Operators set open wafer cassettes on a plate by hand, and each must land in the same place. The cassette's foot is an H: a bar 8 mm wide and 160 long between two side walls. A button in each of the four inner corners is to guide it in and locate it.

From the middle of the bar, the plate has M3 threads at 73.8 along it and 10.2 across, both ways. Cassettes differ by some tenths of a millimetre, so each button must be adjustable sideways when the station is set up. The first wafer lies 25.4 above the plate.

A full cassette weighs 2.2 kg, and one button may have to take all of that sideways. Metal dust near the wafers is not acceptable. Each station has two plates, so 320 buttons a year.

At 320 a year a mould would not pay, and the shape is round, so the button is turned from acetal rod. Acetal slides well and sheds no metal where the cassette rubs.

It is 12 mm across, which leaves 0.2 mm to the bar and 0.2 to the side wall. The lower 2 mm are straight and locate the cassette. The upper 2 mm taper at 45° to 8 mm, so a cassette set down up to 2 mm off still slides into place.

The hole is 4 mm for an M3 screw. That gives 0.5 mm of adjustment each way, more than the 0.2 gap, so a button can be brought right up to the cassette. The screw's 5.7 mm head still covers the hole at full offset.

With the whole cassette against one button, 22 N press its round side on a flat wall. They meet in a strip 2 mm high and only about 0.3 wide. For acetal with a modulus of 2800 MPa (3190 with its sideways strain held) and a wall taken as rigid, the peak is √(11 N/mm x 3190 MPa / (π x 6 mm)) = 43 MPa. Acetal yields at about 65 MPa, so the button bears it.

The model, in OpenSCAD:

```openscad
// Cassette button. Its cone leads the cassette in; its wide hole lets it be set to the cassette.

$fn = 96;

BUTTON_D = 12;
BUTTON_H = 4;

rotate_extrude()
    polygon([
        [2, 0],
        [BUTTON_D / 2, 0],
        [BUTTON_D / 2, BUTTON_H - 2],
        [BUTTON_D / 2 - 2, BUTTON_H],
        [2, BUTTON_H]
    ]);
```
